On each of a cable arm's three rail connectors a finger pushes a thin leaf spring away from the connector's web to free a latch. Pushed too far, the leaf would take a set, so this part ends its travel. The web is 1.9 mm thick, with a 3.8 mm hole. On the same axis the leaf, 0.38 mm thick with a 2.1 mm hole, rests 2 mm behind the web's inner face. At this point it may move 0.8 mm further away and no more. A finger push of 30 N then puts about 40 N of pull on the part. On the web's outer face, a window for the push pad begins 3.9 mm from the axis. At three to an arm, that makes 150,000 a year.

The stop has to travel with the leaf and catch on the web, so it is a headed stud: fixed in the leaf, free in the web. Cold heading suits a small round part in this number, in C10C with zinc plating.

The shoulder is 3 mm in diameter and 4.7 mm long: 2 mm to the web, 1.9 mm through it and 0.8 mm of gap under the head. In the 3.8 mm hole it has room to tilt as the leaf bends. At about 5° of tilt the head's edge dips by 0.25 mm and meets the web, so the leaf stops after about 0.55 mm, inside its limit of 0.8 mm. The 5.5 mm head still overlaps the hole by 0.45 mm with the stud pushed fully to one side, and stays clear of the window.

A 2 mm tail passes through the leaf and is riveted over to 3.2 mm. The shoulder backs the thin strip while this is done. At 40 N the tail carries 13 MPa of straight pull. The tilted head bears on its edge, about 3.2 mm to the side of the tail, and so bends the tail too: 40 N x 3.2 mm on a section modulus of 0.785 mm³ gives 163 MPa. Together that is about 176 MPa, and cold-worked C10C yields at around 300 MPa.

CAD program (CadQuery, mm):

```python
"""Latch stop with its tail riveted over, from the top of the head (z = 0) downward."""

import cadquery as cq

HEAVY_T = 1.9
LEAF_T = 0.38
STAKE_H = 0.9
SPRING_RIVET_D = 2
LEAF_RISE = 2
LIMIT_D = 3
LIMIT_HEAD = 5.5
LIMIT_GAP = 0.8
LATCH_STOP = [(LIMIT_HEAD, STAKE_H), (LIMIT_D, LIMIT_GAP + HEAVY_T + LEAF_RISE), (SPRING_RIVET_D, LEAF_T), (LIMIT_D + 0.2, 0.6)]
steps = LATCH_STOP

part = cq.Workplane("XY")
z = 0
for d, length in steps:
    part = part.union(cq.Workplane("XY", origin=(0, 0, z)).circle(d / 2).extrude(-length))
    z -= length

result = part
```
